When the mower drives into its dock, a fixed tongue must find two sprung contacts. This block guides the tongue and holds the contacts.

Heights are from the ground, X forward from the rear axle. The tongue is 36 wide, at heights 106 to 116, and enters from the front on the centre line. The block hangs in a tunnel under the chassis, open ahead and below: X from 310.6 and Y ±34.4 at the roof, widening by 1° downward, roof at 134 with a 1.2 blend round it. Two bosses, 7 across, come down at (335, ±27) to 101.4, for 3.5 mm screws from below.

Each contact is a strip 14 wide, screwed at (320, ±9) with an M3 screw and a nut 5.5 across and 2.4 high. The screw runs on up through a 3.2 hole in the tunnel's roof, and a sealing nut above that roof holds it and the strip up. It reaches to X 351. Its crest hangs 17.7 below its seat and must be lifted 2 by the tongue.

Docking speed is 22 m/min at 10 kg. Wet grass gets in. 20,000 a year.

The crest must stand near height 114, so the contacts' seat is at 131.6. That leaves a 2.4 mm roof under the tunnel, just the height of the nuts, which sit in hexagons and cannot turn. A rib hangs between the two strips.

The block is moulded in PA6-GF30, which insulates and stands the rubbing of the tongue. The channel is 40 wide, 2 mm free on each side. Its mouth flares to 48, so that the mower may arrive 6 mm off centre. The flare's inner corners are at Y ±20, just inside the channel's walls, which with their draft stand 20.3 from the centre line there. Corners at ±21 would leave a shoulder 0.8 wide on each side, and a square-cornered tongue more than 2.3 mm off centre would stop against it. A ribbed bar ties the cheeks together below, its top at 104, 2 mm under the tongue.

The cheeks are hollow and open upward. Their floors, 2.4 thick, lie under the chassis' bosses and take the screws; holes drain them. The block's front and the mouth's back lean by 3.5°, so the mould's halves shut there without a slide. A 1 mm chamfer on the rim clears the tunnel's blend.

The model, in build123d:

```python
"""Charging block. Two hollow cheeks, the roof that carries the contacts, and a ribbed cross bar."""

import math
from build123d import *

DRAFT, SHUT_OFF = 1, 3.5  # an opening's edge leans by the second where a mould's halves shut on each other across it
CUT = Mode.SUBTRACT
SIDES = (1, -1)
CLEAR = {2.9: 3.3, 3.5: 3.9, 4.2: 4.6}


def lean(height, angle=DRAFT):
    return abs(height) * math.tan(math.radians(angle))


def paired(spots):
    return [(s[0], side * s[1], *s[2:]) for s in spots for side in SIDES]


def peg(x, y, z0, z1, d, angle=DRAFT):
    """A round boss or core pin, d across at its free end z1 and wider at its root z0."""
    plane = Plane((x, y, z0), x_dir=(1, 0, 0), z_dir=(0, 0, z1 - z0))
    return Solid.make_cone(d / 2 + lean(z1 - z0, angle), d / 2, abs(z1 - z0), plane) if angle else Solid.make_cylinder(d / 2, abs(z1 - z0), plane)


def set_out(points, z=0, grow=0):
    """The corners of an outline that is set out by grow: tip, radius, the way there and on, the way out, and the angle turned."""
    points = [(*p, 0)[:3] for p in points]
    if sum(a[0] * b[1] - a[1] * b[0] for a, b in zip(points, points[1:] + points[:1])) < 0:
        points.reverse()
    for a, b, c in zip(points[-1:] + points, points, points[1:] + points[:1]):
        come, go = Vector(b[0] - a[0], b[1] - a[1]).normalized(), Vector(c[0] - b[0], c[1] - b[1]).normalized()
        turn = math.atan2(come.cross(go).Z, come.dot(go))
        out = Vector(come.Y + go.Y, -come.X - go.X).normalized()
        yield Vector(b[0], b[1], z) + out * (grow / math.cos(turn / 2)), max(b[2] + math.copysign(1, turn) * grow, 0.3) if b[2] else 0, come, go, out, turn


def outline(points, z=0, grow=0):
    """A closed outline through (x, y) or (x, y, corner radius), set out by grow."""
    corners = []
    for tip, r, come, go, out, turn in set_out(points, z, grow):
        run = r * abs(math.tan(turn / 2))
        corners.append((tip - come * run, tip - out * math.copysign(r / math.cos(turn / 2) - r, turn), tip + go * run) if r else (tip,))
    edges = []
    for here, there in zip(corners, corners[1:] + corners[:1]):
        if len(here) > 1:
            edges.append(Edge.make_three_point_arc(*here))
        if (there[0] - here[-1]).length > 1e-5:
            edges.append(Edge.make_line(here[-1], there[0]))
    return Wire(edges)


def rectangle(x0, x1, y0, y1, r=0):
    return [(x0, y0, r), (x1, y0, r), (x1, y1, r), (x0, y1, r)]


def symmetric(half):
    return [*half, *((p[0], -p[1], *p[2:]) for p in half[::-1] if p[1])]


def stack(points, *levels, plane=Plane.XY):
    """A body of one outline through levels of (height, how far it is set out there)."""
    return Solid.make_loft([plane * outline(points, z, grow) for z, grow in levels], True)


def pad(points, z0, z1, angle=DRAFT, grow=0, plane=Plane.XY):
    """A drafted pad or pocket that has its outline at the free end z1 and is wider at its root z0."""
    if not angle:
        return Solid.extrude(plane * Face(outline(points, z0, grow)), plane.z_dir * (z1 - z0))
    return stack(points, (z0, grow + lean(z1 - z0, angle)), (z1, grow), plane=plane)


def raked(points, z0, z1, grow=0, way=1):
    """A pad or pocket whose front (way: 1) or back (-1) leans by SHUT_OFF."""
    end, more = max(way * p[0] for p in points), lean(z1 - z0, SHUT_OFF) - lean(z1 - z0)
    root = [(x + way * more * (way * x == end), *rest) for x, *rest in points]
    return Solid.make_loft([outline(root, z0, grow + lean(z1 - z0)), outline(points, z1, grow)], True)


def at_height(edges, z):
    return [e for e in edges if all(abs((e @ t).Z - z) < 0.01 for t in (0, 0.5, 1))]


def rounded(body, z, radius):
    """A pad or pocket with the edge at this height rounded."""
    return body.fillet(radius, at_height(body.edges(), z))


def rib(a, b, z0, z1, width=1.6, angle=0.6):
    way = Vector(b[0] - a[0], b[1] - a[1])
    return pad(rectangle(0, way.length, -width / 2, width / 2), z0, z1, angle, plane=Plane((*a, 0), x_dir=way, z_dir=(0, 0, 1)))


def both_sides(*shapes):
    return [*shapes, *(s.mirror(Plane.XZ) for s in shapes)]


CHARGER, CHARGER_TOP, CHARGER_FOOT, CHARGER_WALL = (311, 363, -34, 34), 134, 99, 2.4
CHARGER_SCREWS, CONTACT_SCREWS = paired([(335, 27)]), paired([(320, 9)])
CHARGER_CHAMFER = 1
CHANNEL, BAR_TOP, BAR_RIBS = (313.6, 353, -20, 20), 104, (-12, -4, 4, 12)  # it takes a tongue 36 wide, from 106 to 116 above the ground
GATE = symmetric([(352, 20), (357, 24), (368, 24)])  # the flared mouth over the cross bar; it starts inside the channel's walls, so that no shoulder faces the tongue
CHARGER_RIM = CHARGER_TOP - CHARGER_CHAMFER
CHEEK_BLEND = 1  # the chassis' bosses stand on the cheeks' floors, just inside it
CONTACT_Z, CONTACT_NUT = CHARGER_TOP - CHARGER_WALL, 5.5  # the nut clamps the strip to the screw's head, and lies in a hexagon of the roof


def charger_gate():
    return raked(GATE, CHARGER_TOP + 1, BAR_TOP, way=-1)


def charger_body():
    return raked(rectangle(*CHARGER, 3), CHARGER_RIM, CHARGER_FOOT, -0.4)


x0, x1, _, y = CHARGER
w, inner = CHARGER_WALL, CHANNEL[3] + CHARGER_WALL
cheek = [(x0 + w, inner + 0.2, 1.8), (GATE[0][0] - w - 2, inner + 0.2, 1.8), (GATE[1][0] - 1, GATE[1][1] + w + 0.5, 1.8), (x1 - w, GATE[1][1] + w + 0.5, 1.8), (x1 - w, y - w + 0.3, 1.8), (x0 + w, y - w + 0.3, 1.8)]
with BuildPart() as block:
    add(charger_body())
    extrude(block.faces().sort_by(Axis.Z)[-1], CHARGER_CHAMFER, taper=45)
    add([rounded(pad(rectangle(*CHANNEL, 2), CHARGER_FOOT - 1, CONTACT_Z), CONTACT_Z, w / 2), charger_gate()], mode=CUT)
    add(both_sides(rounded(raked(cheek, CHARGER_TOP + 1, CHARGER_FOOT + w, -0.3), CHARGER_FOOT + w, CHEEK_BLEND)), mode=CUT)
    add(pad(symmetric([(CHANNEL[1] + 2, 18.5, 0.5), (x1 - 2.4, 21.5, 0.5)]), CHARGER_FOOT - 1, BAR_TOP - w, 2), mode=CUT)
    add([rib((CHANNEL[1] + 1, y), (x1 - 1.5, y), BAR_TOP - 1, CHARGER_FOOT + 0.4, 1.3) for y in BAR_RIBS])
    add(rib((CHANNEL[0] - 1, 0), (GATE[0][0] - 3, 0), CONTACT_Z + 1, CONTACT_Z - 6, 1.4))
    add([peg(x, y, CHARGER_FOOT + w + 1, CHARGER_FOOT - 1, CLEAR[3.5], 0) for x, y in CHARGER_SCREWS], mode=CUT)
    add([pad(rectangle(323, 328, y - 2.2, y + 2.2, 1), CHARGER_FOOT - 1, CHARGER_FOOT + 0.6, 3) for _, y in CHARGER_SCREWS] + [peg(347, y, CHARGER_FOOT + w + 1, CHARGER_FOOT - 1, 4, 0) for _, y in CHARGER_SCREWS], mode=CUT)  # the holes drain the cheeks
    with BuildSketch(Plane.XY.offset(CONTACT_Z)):
        with Locations(*CONTACT_SCREWS):
            RegularPolygon(CONTACT_NUT / 2 + 0.1, 6, major_radius=False)
    extrude(amount=w, mode=CUT)

result = block.part
```
